This beam holds the two decks of a spraying drone's frame apart, at the frame's side between two arm roots. One beam sits on each side; the left one is the right one turned half round about the vertical. Datum: the beam's middle, x along the frame, y outward, z up.

- Decks: inner faces at z = ±28, edges at y = 6. Both have 4.5 mm holes for M4 at x = -48, 0 and 48, on y = 0.
- Side cover: its inner face lies at y = 6. M3 screws at z = 24; x = -58, -12 and 34 on the right, 58, 12 and -34 on the left.
- The arm roots leave 71 mm free each way in x.
- A landing leg under the lower deck uses two of the M4 places. In a hard landing it pulls about 300 N on each, and presses up with 4 kN along the outer edge, over 76 mm.
- Outdoors, with pesticide mist.
- 8,000 a year.

Everything this beam needs, apart from its holes, is a constant section. So it is extruded in 6063-T6, sawn to 132 mm, drilled and tapped in a jig, and anodised against the mist. The length leaves at least 5 mm to the arm root at each end.

The section is a channel, 56 mm high and 12 mm wide. Its flanges are 8 mm thick, which gives an M4 screw two diameters of thread and still leaves 2.5 mm above and below an M3 screw that enters from the side. The web is only 2 mm, and stands on the outside, right over the edge where the leg presses: 4,000 N / (76 x 2 mm) = 26 MPa.

The cover's holes aren't symmetric about the middle. I drill all six, at ±12, ±34 and ±58 mm, so that one part serves both sides. They lie at least 10 mm from the M4 holes along the beam.

The part in CadQuery (millimetres):

```python
"""Short beam."""

import cadquery as cq

PITCH = {3: 0.5}
DRILL_POINT = 0.3  # its length in diameters
BEAM_H, BEAM_W, BEAM_FLANGE, BEAM_WEB = 56, 12, 8, 2  # section
SHORT_BEAM_L = 132
SHORT_BEAM_SCREWS = (-48, 0, 48)
FAIRING_SCREWS = (-58, -12, 34)
FLANGE_Z = (BEAM_H - BEAM_FLANGE) / 2
SIDES = (-1, 1)


def tapped(size, length):
    """A tapped hole, drilled four pitches deeper than its thread."""
    d = size - PITCH[size]
    depth = length + 4 * PITCH[size]
    return (
        cq.Workplane("XY")
        .polyline([
            (0, 0),
            (size / 2, 0),
            (size / 2, -length),
            (d / 2, -length),
            (d / 2, -(depth - DRILL_POINT * d)),
            (0, -depth),
        ])
        .close()
        .revolve(360, (0, 0), (0, 1))
    )


web_y = BEAM_W / 2 - BEAM_WEB
flange_z = BEAM_H / 2 - BEAM_FLANGE

beam = (
    cq.Workplane("YZ")
    .polyline([
        (BEAM_W / 2, BEAM_H / 2),
        (-BEAM_W / 2, BEAM_H / 2),
        (-BEAM_W / 2, flange_z),
        (web_y, flange_z),
        (web_y, -flange_z),
        (-BEAM_W / 2, -flange_z),
        (-BEAM_W / 2, -BEAM_H / 2),
        (BEAM_W / 2, -BEAM_H / 2),
    ])
    .close()
    .extrude(SHORT_BEAM_L / 2, both=True)
    .edges("|X and (>Z or <Z or <Y)")
    .fillet(0.5)
    .edges(cq.selectors.BoxSelector((-1, web_y - 1, -flange_z - 1), (1, web_y + 1, flange_z + 1)))
    .fillet(1.5)
)

# M4 screws through both flanges
beam = (
    beam.copyWorkplane(cq.Workplane("XY"))
    .pushPoints([(x, 0) for x in SHORT_BEAM_SCREWS])
    .circle(4 / 2)
    .cutThruAll()
    if False
    else beam.cut(
        cq.Workplane("XY")
        .pushPoints([(x, 0) for x in SHORT_BEAM_SCREWS])
        .circle(4 / 2)
        .extrude(BEAM_H, both=True)
    )
)

# for either side
fairing_hole = tapped(3, 7.5)
for s in SIDES:
    for x in FAIRING_SCREWS:
        beam = beam.cut(fairing_hole.translate((s * x, BEAM_W / 2, FLANGE_Z)))

result = beam
```
